A sheet cart's track has two tubes, and at each end of both, two upright cheeks hold a chain wheel between them. This part ties each pair together above the track.

Datum: the floor, and the cheeks' outer end.

- The cheeks are 6.35 mm mild steel, stand 127 mm apart and reach 265 mm high. The track tube between them has its top at 139.7 mm. It stops 6.35 mm short of the cheeks' end, where an end plate of the same thickness closes it and reaches the same height.
- At the front end the cheeks' top edge slopes, and reaches full height 44 mm from the end. The chain can come as near as 56 mm to the end.
- At the rear end the cheeks' top corner is cut off by 20 x 20 mm. The chain stays at least 47 mm from the end.
- The chain pulls with up to 5 kN along the cheeks, midway between them. Knocks from the side must not spread or fold them.
- One design for both ends: 240 a year.

The cheeks are stiff along the chain's pull but weak sideways. A plate welded across them turns each pair into a three-sided box standing on the tube.

It is a plain rectangle, laser cut from the same 6.35 mm S235 as the cheeks. Its 127 mm width fills the gap between them and also keeps their distance during welding. It starts at 139.7 mm, on the tube's top at the front and on the end plate's upper edge at the rear, and ends at 245 mm, so it is 105.3 mm high.

That height comes from the rear end: with its outer face flush with the cheeks' end, the plate stops exactly where their cut corner begins. At the front it stands where the slope reaches full height, from 44 to 50 mm behind the end, and still leaves about 6 mm to the chain at its nearest. So one blank, without holes or bends, serves all four places.

The part in FreeCAD (millimetres):

```python
"""Cheek plate, drawn lying down: y is the height above the floor, and x = 0 lies midway between the cheeks.

z runs through the thickness; at the rear end, z = 0 is the cheeks' outer end.
"""

import FreeCAD as App
import Part
from FreeCAD import Vector

T6 = 6.35
T13 = 12.7
TRACK_TUBE = 127
TRACK_TOP = T13 + TRACK_TUBE
CHEEK_H = 265

plate = Part.makeBox(TRACK_TUBE, CHEEK_H - 20 - TRACK_TOP, T6, Vector(-TRACK_TUBE / 2, TRACK_TOP, 0))

result = plate
Part.show(result)
```
